For repairs, a workshop hoist takes the 70 kg deck off our mobile robot. Design the hook point: four of them, hidden under the deck's long edges in use, and swung out by hand.

Datum: the pivot axis, at the flat end of the post above it.

- A shoulder screw, 8 mm across, leaves 5.7 mm under the post, of which a wave washer takes 0.7.
- The deck's outer edge is 38 mm outboard. Its rim is 2 mm thick, and its lower edge lies 0.5 mm above the datum.
- A wall stands 22 mm inboard. Stowed, the part lies between wall and edge, along the deck.
- The hook needs an 18 mm eye, and 12 mm or more between eye and deck.

Each point bears 175 N, or 350 if only two diagonal ones pull. We make 600 a year.

A flat bar with two holes is all it takes: S355, 5 mm, laser cut, tumbled for the hands and blackened. Five millimetres is what the screw leaves beside its washer.

It is 34 mm wide with round ends. Stowed, it keeps 5 mm from the wall and stays 21 mm inside the deck's edge.

The 18 mm eye sits 62 mm from the pivot. Swung out, its near side is 62 - 9 - 38 = 15 mm clear of the deck, enough for the hook. There is 8 mm of steel each side of the eye.

Under load the lug tips up by the 0.5 mm gap and bears on the rim, so the rim takes the lever and the screw only holds the inner end. The hook can pull on the steel beyond the eye, 62 + 9 + 4 = 75 mm from the pivot and 37 mm outside the rim's face. At the rim, 350 N x 37 mm bends a section of 34 x 5 mm: 12950 / 142 = 91 MPa, about a quarter of the steel's yield point.

Nothing locks the lug once it is swung out: it turns toward the point that its sling hangs from, and slings that slant to a single hook would turn it back under the deck. The deck therefore hangs from a spreader frame on the hoist, with each sling straight above its eye, 62 - 38 = 24 mm outside the deck's edge. There the pull is upright, as the loads assume, and a lug that strays is drawn back out. The repair manual gives the frame's size and forbids lifting from a single hook without it.

The pivot hole is 8.3 mm, free on the 8 mm shoulder.

The part in FreeCAD (millimetres):

```python
"""Lifting lug. Z runs down from the flat end of the post, and X from the pivot to the eye."""

import FreeCAD as App
import Part
from FreeCAD import Vector

SHOULDER_D = 8
LIFT_REACH = 62
LIFT_W = 34
LIFT_T = 5
LIFT_EYE = 18


def holes(shape, places, d):
    """Round holes through the plate at hand."""
    for x, y in places:
        shape = shape.cut(Part.makeCylinder(d / 2, LIFT_T + 2, Vector(x, y, -1)))
    return shape


def make_lifting_lug():
    # stowed under the deck's edge; swung out, it takes a hoist's hook and bears up against the rim
    r = LIFT_W / 2
    outline = Part.Wire([
        Part.LineSegment(Vector(0, -r, 0), Vector(LIFT_REACH, -r, 0)).toShape(),
        Part.Arc(Vector(LIFT_REACH, -r, 0), Vector(LIFT_REACH + r, 0, 0), Vector(LIFT_REACH, r, 0)).toShape(),
        Part.LineSegment(Vector(LIFT_REACH, r, 0), Vector(0, r, 0)).toShape(),
        Part.Arc(Vector(0, r, 0), Vector(-r, 0, 0), Vector(0, -r, 0)).toShape(),
    ])
    lug = Part.Face(outline).extrude(Vector(0, 0, LIFT_T))
    lug = holes(lug, [(0, 0)], SHOULDER_D + 0.3)
    lug = holes(lug, [(LIFT_REACH, 0)], LIFT_EYE)
    return lug


result = make_lifting_lug()
Part.show(result)
```
